Corner pad of a small indoor racing quadcopter. It meets the wall first, and it joins two guard bands that lie one above the other.

Datum: the bands' outer faces are the plane z 0, z outward; x across, y up, origin midway between the bands.

- Lower band: y -10.5 to -4.5. Beyond x ±10.4 its face is cut back to z -2.1.
- Upper band: y 4.5 to 10.5, flush with z 0. Its front 2.1 mm ends at x ±15.7, and beyond x ±10.4 the top of that front is lowered to y 9.45; behind z -2.1 the band runs on round the corner at full height. It is two rails, which lap behind one end of the pad, left or right by corner. The front rail has a clear hole there, and only the pad's upper screw holds it to the rail behind.
- Self-tapping M2 x 8 screws at x ±13.5, y ±7.5. They need 4 mm of thread behind z -2.1; heads are 3.4 across and 1.8 high.
- Load: 100 N straight inward, from walls and posts.
- It must come off with a hex key.
- 200 a year.

A blow should go into the bands by contact, and the screws should only hold the pad on and the upper band's lap together. So the back has four lugs, 6.2 wide and 2.1 deep. The lower two fill the cut-backs in the lower band. The upper two are hollow, with 0.9 mm walls, and close over the ends of the upper band, which then can't slip up or sideways.

The plate is 33.5 x 21 mm, just enough to cover both bands, and 3.7 thick. Screw heads are sunk 1.9, which leaves 1.8 mm under them. An 8 mm screw then has 8 - 1.8 - 2.1 = 4.1 mm of thread in the band. The heads are 1.8 high, so they lie 0.1 below the face. In a plate 2.7 thick, with the same 1.8 mm under them, they stand 0.9 mm proud, and a flat wall strikes the four screws before the pad.

PA12 bends before it breaks, and nylon powder printing makes the hollow lugs without slides or tooling. It is printed face down, so that the shallow oval relief comes out sharp. The relief is 0.6 deep. The pad is the same for every corner, so a club needs one spare.

CAD program (FreeCAD, mm):

```python
"""Bumper. Its back on z = 0, its face up, its top toward +y."""

import FreeCAD as App
import Part
from FreeCAD import Vector

CLEAR = 2.3
HEAD_ROOM = 3.7
RAIL_H = 6
RAIL_Z = (9, 24)
BUMPER_W, BUMPER_T, BUMPER_SCREW = 33.5, 3.7, 13.5
BUMPER_H = RAIL_Z[1] + RAIL_H - RAIL_Z[0]
LUG_W, LUG_DEEP, LUG_WALL, HEAD_SINK = 6.2, 2.1, 0.9, 1.9  # the heads are 1.8 high and must not meet the wall
RELIEF_L, RELIEF_W, RELIEF_DEEP, RELIEF_GAP = 28, 9, 0.6, 1


def rounded_box(x, y, z, width, height, depth, radius):
    """A box centred on x, y that stands on z, its upright edges rounded."""
    box = Part.makeBox(width, height, depth, Vector(x - width / 2, y - height / 2, z))
    upright = [e for e in box.Edges if e.BoundBox.ZLength > depth / 2]
    return box.makeFillet(radius, upright)


def slot(x, z, length, width, depth):
    """A slot along x, centred on x, that stands on z."""
    r = width / 2
    a, b = x - length / 2 + r, x + length / 2 - r
    edges = [
        Part.LineSegment(Vector(a, -r, z), Vector(b, -r, z)).toShape(),
        Part.Arc(Vector(b, -r, z), Vector(b + r, 0, z), Vector(b, r, z)).toShape(),
        Part.LineSegment(Vector(b, r, z), Vector(a, r, z)).toShape(),
        Part.Arc(Vector(a, r, z), Vector(a - r, 0, z), Vector(a, -r, z)).toShape(),
    ]
    return Part.Face(Part.Wire(edges)).extrude(Vector(0, 0, depth))


eye = RELIEF_L / 2 - RELIEF_W / 2
corners = [(i, j) for i in (-1, 1) for j in (-1, 1)]
lug_y = (BUMPER_H - RAIL_H) / 2

bumper = rounded_box(0, 0, 0, BUMPER_W, BUMPER_H, BUMPER_T, 1)
bumper = bumper.makeChamfer(0.4, [e for e in bumper.Edges if e.CenterOfMass.z > BUMPER_T - 0.01])

# the upper lugs are hollow for the rail's tenons
hollow = Part.makeBox(
    BUMPER_W - 2 * LUG_WALL, RAIL_H, LUG_DEEP,
    Vector(-BUMPER_W / 2 + LUG_WALL, BUMPER_H / 2 - LUG_WALL - RAIL_H, -LUG_DEEP),
)
lugs = [
    rounded_box(i * (BUMPER_W - LUG_W) / 2, j * lug_y, -LUG_DEEP, LUG_W, RAIL_H, LUG_DEEP, 1)
    for i, j in corners
]
lugs = [lug.cut(hollow) if lug.BoundBox.Center.y > 0 else lug for lug in lugs]
bumper = bumper.multiFuse(lugs).removeSplitter()

# oval relief: a button and a bar in a sunken field
floor = BUMPER_T - RELIEF_DEEP
field = slot(0, floor, RELIEF_L, RELIEF_W, RELIEF_DEEP)
button = Part.makeCylinder(RELIEF_W / 2 - RELIEF_GAP, RELIEF_DEEP, Vector(-eye, 0, floor))
bar = slot((RELIEF_W - RELIEF_GAP) / 2, floor,
           RELIEF_L - RELIEF_W - RELIEF_GAP, RELIEF_W - 2 * RELIEF_GAP, RELIEF_DEEP)
bumper = bumper.cut(field.cut(button).cut(bar))
for x in (-eye, eye):
    bumper = bumper.cut(Part.makeCylinder(1.2, RELIEF_DEEP, Vector(x, 0, floor)))

for i, j in corners:
    x, y = i * BUMPER_SCREW, j * lug_y
    bumper = bumper.cut(Part.makeCylinder(CLEAR / 2, BUMPER_T + LUG_DEEP + 2, Vector(x, y, -LUG_DEEP - 1)))
    bumper = bumper.cut(Part.makeCylinder(HEAD_ROOM / 2, HEAD_SINK, Vector(x, y, BUMPER_T - HEAD_SINK)))

result = bumper.removeSplitter()
Part.show(result)
```
